Four air muscles run down a robot's thigh, and this part holds their upper ends. The origin is the link's middle, x forward, y toward the other leg.

Two muscles hang from it by M4 studs, at (29, −20) and (−24, −20). Each can pull 690 N straight down. The other two only pass through: their stems slide in spherical bushes with an outer ring 16 mm across and 5 mm wide, at (33, 20) and (−30, 20).

The part is clamped between an aluminium block above, 13 mm wide fore and aft, and two 8 mm rods below, at (0, ±10), by M3 screws that pass through it. The muscles swell beside the link, so keep metal away from where it isn't needed.

Left and right thighs are mirror images. Four pieces a year; a single drawing for both sides would be welcome.

A flat plate with plain through holes can be turned over, so one drawing serves both thighs. It is 5 mm thick, the width of the bushes' outer rings.

A spine 22 mm wide lies under the block and takes the rods' screws. Arms 15 mm wide reach out to the studs, and lobes 22 mm across leave 3 mm of metal round each bush. Inside corners are rounded to 2 mm.

The longest loaded arm is the front one. From the spine's edge at 11 mm to the stud at 29 mm, the moment is 690 × 18 = 12.4 N m. On a section of 15 × 5 mm that is 199 MPa. Mild steel would have little in hand, so I use 42CrMo4.

The outline is laser-cut, which costs hardly more for the arms than for a rectangle. Screw holes are drilled, and the 16 mm seats are reamed because the bushes are pressed in. Zinc plating keeps off rust.

The part in OpenSCAD (millimetres):

```openscad
// Thigh anchor.

$fn = 96;

CLEAR_3 = 3.4;
CLEAR_4 = 4.5;
LANE = 20;          // from the link's middle to each muscle, along y
// anchor plates
ANCHOR_T = 5;
ANCHOR_SPINE = 22;
ANCHOR_ARM = 15;
ANCHOR_BLEND = 2;
ROD_Y = 10;
SWIVEL_D = 16;
// [x, y, crosses two joints]
THIGH_MUSCLES = [
    [29, -LANE, false],  // vastus
    [-24, -LANE, false], // popliteus
    [33, LANE, true],    // rectus femoris
    [-30, LANE, true],   // hamstrings
];
eps = 0.01;

// Round hole through the plate.
module bore(spot, d) {
    translate([spot[0], spot[1], 0])
        cylinder(d = d, h = ANCHOR_T + 2 * eps, center = true);
}

module anchor_outline(muscles) {
    // out and back again, which rounds the inside corners
    offset(r = -ANCHOR_BLEND)
        offset(r = ANCHOR_BLEND)
            union() {
                square([ANCHOR_SPINE, 2 * LANE], center = true);
                for (m = muscles) {
                    hull()
                        for (x = [0, m[0]])
                            translate([x, m[1]])
                                circle(d = ANCHOR_ARM);
                    if (m[2])
                        translate([m[0], m[1]])
                            circle(d = ANCHOR_SPINE);
                }
            }
}

// The muscles hang from its arms; the stems of those that cross two joints slide in swivel bushes.
module anchor_plate(muscles) {
    difference() {
        linear_extrude(height = ANCHOR_T, center = true)
            anchor_outline(muscles);
        for (y = [-ROD_Y, ROD_Y])
            bore([0, y], CLEAR_3);
        for (m = muscles)
            bore(m, m[2] ? SWIVEL_D : CLEAR_4);
    }
}

anchor_plate(THIGH_MUSCLES);
```
